A small inspection rover has a marker lamp in each slanted cheek of its nose, and this window covers the lamp. The left and right cheeks are mirror images. Measured from the lamp's centre, the light opening is 59 mm wide and 9 mm high, and an LED strip lies 7 mm behind the cheek's surface. The cheek has room for a recess 2 mm deep, from -37 to 37 mm across and from -12 to 7 mm in height, which will be cut to the window's outline. The window must lie flush, keep out drips and let white light through. It bears no load. Fifty are needed a year, and one article should serve both sides.

One article for two mirrored cheeks means that the window must work with either face outward. I make it a flat plate, 2 mm thick to lie flush, and cut the same two grooves into both faces, 0.8 mm wide and 0.4 mm deep. Turned over, it becomes the other side's lens. Where grooves face each other, 1.2 mm of material remains.

The outline is 72 mm long and reaches from 6 mm above the centre to about 11 mm below. That leaves a ledge of at least 1.5 mm round the light opening for the adhesive that seals it. The grooves run out at both ends of the plate, though, and those on the back cross this ledge in four places. A thin film of adhesive would leave them open to drips, so each must be filled to its full 0.4 mm depth there, over the 6 mm or so from the opening to the plate's end, before the window is pressed in.

It is printed in clear resin. Fifty a year don't repay a mould, and the slanted outline costs nothing extra in printing.

The model, in FreeCAD:

```python
"""Lamp lens."""

import math

import FreeCAD as App
import Part
from FreeCAD import Vector

LAMP_BOARD = (58, 8, 1)
LENS_T = 2
LENS_FLUTES, LENS_FLUTE = (2, -3), (0.8, 0.4)


def outline(points, z):
    """A closed face at height z through (u, v, corner radius)."""
    corners = [Vector(u, v, z) for u, v, r in points]
    arcs = []
    for i, p in enumerate(corners):
        r = points[i][2]
        a = (corners[i - 1] - p).normalize()
        b = (corners[(i + 1) % len(corners)] - p).normalize()
        half = a.getAngle(b) / 2
        setback = r / math.tan(half)
        middle = p + (a + b).normalize() * (r / math.sin(half) - r)
        arcs.append(Part.Arc(p + a * setback, middle, p + b * setback).toShape())
    edges = []
    for i, arc in enumerate(arcs):
        start = arcs[i - 1].Vertexes[-1].Point
        edges.append(Part.LineSegment(start, arc.Vertexes[0].Point).toShape())
        edges.append(arc)
    return Part.Face(Part.Wire(edges))


LENS_OUTLINE = [(-36, 6, 1), (-36, -5, 1), (-30, -8, 3), (12, -11, 8), (35, -7, 2), (36, 6, 1)]

lens = outline(LENS_OUTLINE, -LENS_T / 2).extrude(Vector(0, 0, LENS_T))

length, width, height = 2 * LAMP_BOARD[0], LENS_FLUTE[0], 2 * LENS_FLUTE[1]
flutes = [
    Part.makeBox(length, width, height, Vector(-length / 2, y - width / 2, s * LENS_T / 2 - height / 2))
    for y in LENS_FLUTES for s in (1, -1)
]  # fluted on both faces, so that it fits either side
lens = lens.cut(flutes)

result = lens
Part.show(result)
```
